One small piece joins a coffee jug to its handle and also carries the lid's hinge. Zero is on the jug's wall at the throat; "out" is square to the wall, "up" is along it.

- Welded to a 304 plate whose face is 1.2 mm out, 13 mm wide, from 1.5 to 29.5 mm down.
- Hinge: a 2 mm rivet, 4 mm out and 6.6 mm up, through a lid lug 7 mm wide.
- A moulded handle, 16 mm wide at its root, slides on from outside and must hide everything but the hinge. Its top is 1 to 2 mm up.
- One M3 screw holds the handle from below, 8.5 mm out. It clamps 3 mm of plastic whose upper face is 16 mm down.
- Handle loads: 20 N up and 40 N sideways, acting 37 mm out and 57 mm down.
- No castings. 200,000 a year.

With castings ruled out, one piece of 1.2 mm 304 strip does both jobs, pierced and blanked in a progressive die and then folded.

It is a channel with its back on the plate. The inside is 7.4 mm wide, so the lug has 0.2 mm each side. The two cheeks rise into ears for the rivet, with 2.2 mm holes and 1.5 mm of metal round them.

Below, the cheeks run out to 14.8 mm. They fill a slot in the handle, so a sideways pull goes into two upright faces and doesn't have to be held by one screw.

A tab folds out at the foot and meets the plastic 16 mm down. Strip of 1.2 mm would give an M3 screw little more than two threads, so a collar is drawn up from the tab; together they are 2.3 mm deep, more than four threads. A 1.5 mm relief frees the tab's bend from the cheeks.

CAD program (OpenSCAD, mm):

```openscad
// Bracket. A channel whose cheeks rise as the hinge's ears; a tab at its foot takes the handle's screw.

$fn = 96;
eps = 0.01;

PIN_X = 4;
PIN_Z = 6.6;
PIN_HOLE = 2.2;
EAR_R = 2.6;
THROAT_X = 5.9;
STRIP_T = 1.2;
BEND_R = 1.2;
CHANNEL_W = 7.4;
POST_X = 7.3;
CHEEK_X = 14.8;
CHEEK_SLOPE = 18;
WEB_TOP = -2;
WEB_FOOT = -11.5;
// tab with a drawn, tapped collar
TAB_Z = -16;
TAB_END = 4.5;
RELIEF = 1.5;
COLLAR_H = 1.1;
SCREW_D = 3;
SCREW_X = 8.5;
POCKET_DRAFT = 0.6;
OUTER_R = BEND_R + STRIP_T;
BRACKET_W = CHANNEL_W + 2 * STRIP_T;
HEEL_X = STRIP_T + OUTER_R;
WEB_HALF = BRACKET_W / 2 - OUTER_R;

function pocket_floor(x) = TAB_Z + (x - HEEL_X) * tan(POCKET_DRAFT);

function cheek_top(x) = WEB_TOP - 0.5 - (x - POST_X) * tan(CHEEK_SLOPE);

CHEEK = [
    [HEEL_X, WEB_FOOT],
    [CHEEK_X, WEB_FOOT, 1],
    [CHEEK_X, cheek_top(CHEEK_X), 1.5],
    [POST_X, cheek_top(POST_X), 1],
    [THROAT_X, PIN_Z - 3.4, 1],
    [PIN_X + EAR_R, PIN_Z - 1, 2.5],
    [PIN_X + EAR_R, PIN_Z + EAR_R, 2.5],
    [PIN_X - EAR_R, PIN_Z + EAR_R, 2.5],
    [PIN_X - EAR_R, PIN_Z - 1, 2.5],
    [PIN_X - 1, PIN_Z - 3.4, 1],
    [HEEL_X + 0.7, WEB_TOP, 0.5],
    [HEEL_X, WEB_TOP],
];

function xz(p) = [p[0], p[1]];
function unit(v) = v / norm(v);

// points of the arc of radius r that rounds corner c between its neighbours a and b
function corner_arc(a, c, b, r) =
    let (
        u = unit(a - c),
        v = unit(b - c),
        half = acos(u * v) / 2,
        centre = c + unit(u + v) * r / sin(half),
        start = c + u * r / tan(half) - centre,
        from = atan2(start[1], start[0]),
        sweep = sign(cross(c - a, b - c)) * (180 - 2 * half),
        n = max(2, ceil($fn * abs(sweep) / 360))
    )
    [for (i = [0:n]) centre + r * [cos(from + sweep * i / n), sin(from + sweep * i / n)]];

// The outline (x, z, corner radius) extruded over the bracket's width.
module contour(path) {
    n = len(path);
    points = [
        for (i = [0:n - 1])
            let (p = path[i])
            each len(p) == 3
                ? corner_arc(xz(path[(i + n - 1) % n]), xz(p), xz(path[(i + 1) % n]), p[2])
                : [p]
    ];
    rotate([90, 0, 0])
        linear_extrude(BRACKET_W, center = true)
            polygon(points);
}

module rounded_rect(size, r) {
    offset(r = r)
        square([size[0] - 2 * r, size[1] - 2 * r], center = true);
}

// on the bracket
module on_tab() {
    translate([SCREW_X, 0, pocket_floor(SCREW_X)])
        rotate([0, -POCKET_DRAFT, 0])
            children();
}

// web with its two bends
module web() {
    translate([0, 0, WEB_FOOT])
        linear_extrude(WEB_TOP - WEB_FOOT)
            intersection() {
                translate([STRIP_T + CHEEK_X / 2, 0])
                    difference() {
                        rounded_rect([CHEEK_X, BRACKET_W], OUTER_R);
                        rounded_rect([CHEEK_X - 2 * STRIP_T, CHANNEL_W], BEND_R);
                    }
                translate([0, -BRACKET_W / 2 - eps])
                    square([HEEL_X + eps, BRACKET_W + 2 * eps]);
            }
}

// cheeks with the pin's holes
module cheeks() {
    difference() {
        contour(CHEEK);
        cube([3 * CHEEK_X, CHANNEL_W, 3 * CHEEK_X], center = true);
        translate([PIN_X, 0, PIN_Z])
            rotate([90, 0, 0])
                cylinder(h = 2 * BRACKET_W, d = PIN_HOLE, center = true);
    }
}

// neck between the reliefs
module neck() {
    translate([STRIP_T, -WEB_HALF, WEB_FOOT - RELIEF - eps])
        cube([STRIP_T, 2 * WEB_HALF, RELIEF + 2 * eps]);
}

// bend into the tab
rise = STRIP_T / cos(POCKET_DRAFT);

module bend() {
    contour([
        [STRIP_T, WEB_FOOT - RELIEF],
        [STRIP_T, pocket_floor(STRIP_T), OUTER_R],
        [SCREW_X, pocket_floor(SCREW_X)],
        [SCREW_X, pocket_floor(SCREW_X) + rise],
        [2 * STRIP_T, pocket_floor(2 * STRIP_T) + rise, BEND_R],
        [2 * STRIP_T, WEB_FOOT - RELIEF],
    ]);
}

module tab() {
    linear_extrude(STRIP_T)
        rounded_rect([2 * TAB_END, BRACKET_W], 1);
}

module collar() {
    cylinder(h = STRIP_T + COLLAR_H, d = SCREW_D + STRIP_T);
}

module screw_hole() {
    cylinder(h = 4 * (STRIP_T + COLLAR_H), d = SCREW_D, center = true);
}

difference() {
    union() {
        web();
        cheeks();
        neck();
        bend();
        on_tab() {
            tab();
            collar();
        }
    }
    on_tab() screw_hole();
}
```
